Between two lengthwise tubes of a robot platform, a cross member passes on the bending that comes from an overhanging robot seat. With the datum at its middle, the tubes' faces are at y = ±225, and the frame is 60 mm deep. Both tubes have corners of radius 12. A 9 mm steel saddle plate lies under the member's full length and width and may be joined to it; the top stays open, but for a 12 mm plate that lies on the last 10 mm at y = -225.

At the robot's emergency stop the estimated bending moment is 6 kN m at y = 225, easing to 5 at y = 140 and less beyond. Both ends and the underside are closed by the neighbours, so any hollow must be able to breathe while the frame is joined. Indoor use, 40 a year.

Bending decides the section. Within the frame's 60 mm depth I take hot-finished square tube, 60 x 60 x 8, in S355, sawn to 450 mm. Its section modulus is 22.7 cm³, so 6 kN m gives 264 MPa against a yield of 355, with no help from the saddle plate. Welding it along both sides to that plate adds a bottom flange and lowers the stress. The ends are welded all round. There the top and bottom walls, which carry most of the moment, meet the rounded corners of the lengthwise tubes, so those grooves must be filled flush; welds on the flats alone would not do.

The tube needs vents, and the top stays open. Two 20 mm ports go there, 140 mm either side of the middle. Each cuts the section modulus to about 17 cm³. At 5 kN m that means 294 MPa on the bare tube, still below yield as a nominal stress. At a port's edge the peak is a little over twice that, so the steel yields there locally; S355 is ductile enough to bear this in a rare emergency stop. I have not reckoned fatigue from the robot's daily work, which would start at these edges and at the end welds. That sum needs the working moments and how often they come, and no robot goes on the platform until it is done and holds for both. If the ports fail it, a single 7 mm vent at mid-height of a side wall, where bending stress is low, must take their place. Keeping the ports away from the ends leaves the full section where the moment is greatest.

The model, in build123d:

```python
"""The cross member with its two ports. It lies along x here, which is the brief's y; the origin is the middle of the tube."""

from build123d import *

TUBE = 60
HEAVY_WALL, HEAVY_CORNER = 8, 12  # hot-finished tube, EN 10210: wall and outer corner radius
INNER_Y = 255
MIDDLE_RUNG = (TUBE / 2 - INNER_Y, INNER_Y - TUBE / 2)
RUNG_PORT_D, RUNG_PORT_Y = 20, 140
UP = (0, 0, 1)
HANGING = (Align.CENTER, Align.CENTER, Align.MAX)


def facing(point, normal=UP):
    return Location(Plane(point, z_dir=normal))


def holes(d, depth, mouths, normal=UP):
    """Holes into a face that looks along normal."""
    with Locations(*[facing(mouth, normal) for mouth in mouths]):
        Cylinder(d / 2, depth, align=HANGING, mode=Mode.SUBTRACT)


def tube_section(plane, width, height, wall, corner=None):
    corner = corner or 2 * wall
    with BuildSketch(plane) as section:
        RectangleRounded(width, height, corner)
        RectangleRounded(width - 2 * wall, height - 2 * wall, corner - wall, mode=Mode.SUBTRACT)
    return section.sketch


def heavy_tube(length):
    extrude(tube_section(Plane.YZ, TUBE, TUBE, HEAVY_WALL, HEAVY_CORNER), length / 2, both=True)


span = MIDDLE_RUNG
ports = (-RUNG_PORT_Y, RUNG_PORT_Y)

with BuildPart() as rung:
    heavy_tube(span[1] - span[0])
    holes(RUNG_PORT_D, HEAVY_WALL, [(x, 0, TUBE / 2) for x in ports])

result = rung.part
```
